Design the static seal between the body and the bonnet of a manual vacuum valve. It is replaced each time the bonnet comes off.

- Both metal faces have the same recess, Ø57 and 1.2 mm deep, with a Ø52.5 knife edge whose tip lies 0.65 mm below the face. The edge's outer flank slopes at 20° to the face.
- Twelve M5 bolts pull the two faces together until they touch.
- The seal also centres the bonnet on the body.
- The body's bore is Ø50.8. The Ø47 poppet and bellows are lowered through the seal after it has been laid in place.
- Room air is outside, vacuum down to 1e-9 mbar inside.
- Helium leak is 1e-9 mbar·l/s at most, permeation included.
- The valve is baked at up to 200 °C.
- New valves take 2,000 a year; service needs more.

Helium permeates through rubber, so a seal that must hold 1e-9 mbar·l/s and stand baking at 200 °C is better made of metal. Oxygen-free copper is soft enough for steel knife edges to bite and gives off little gas. A flat ring is quick to stamp from strip, which suits a part used once; the edges form its two grooves on tightening.

The thickness follows from the joint. With the faces touching, the knife tips stand 2 x 0.65 = 1.3 mm apart and the recess floors 2.4 mm. A 2 mm ring is therefore bitten 0.35 mm on each side, while its flats stay 0.2 mm clear of the floors, so the bolts' force goes into the edges until the faces touch.

The copper spreads outward to the Ø57 walls. They stop it there, and the ring lines up the two recesses. The Ø50 bore leaves 1.25 mm of copper inside the knife edge and 1.5 mm all round the poppet as it passes.

The program draws the flat ring as stamped: Ø56.8 outside, Ø50 inside and 2 mm thick. A flat ring of Ø57 would have no play in the Ø57 recesses. The 0.1 mm gap to the wall takes 0.1 x 2 = 0.2 mm² of section, and the edges' outer flanks push aside 2 x 0.35² / (2 x tan 20°) = 0.34 mm², so the copper still reaches the wall.

The part in build123d (millimetres):

```python
"""Bonnet gasket. Flat, as stamped; z = 0 is its middle."""

from build123d import *

GASKET_D, GASKET_BORE, GASKET_T = 56.8, 50, 2  # the knife edges groove it and spread it to the recesses' 57 mm walls

with BuildPart() as gasket:
    Cylinder(GASKET_D / 2, GASKET_T)
    Hole(GASKET_BORE / 2)

result = gasket.part
```
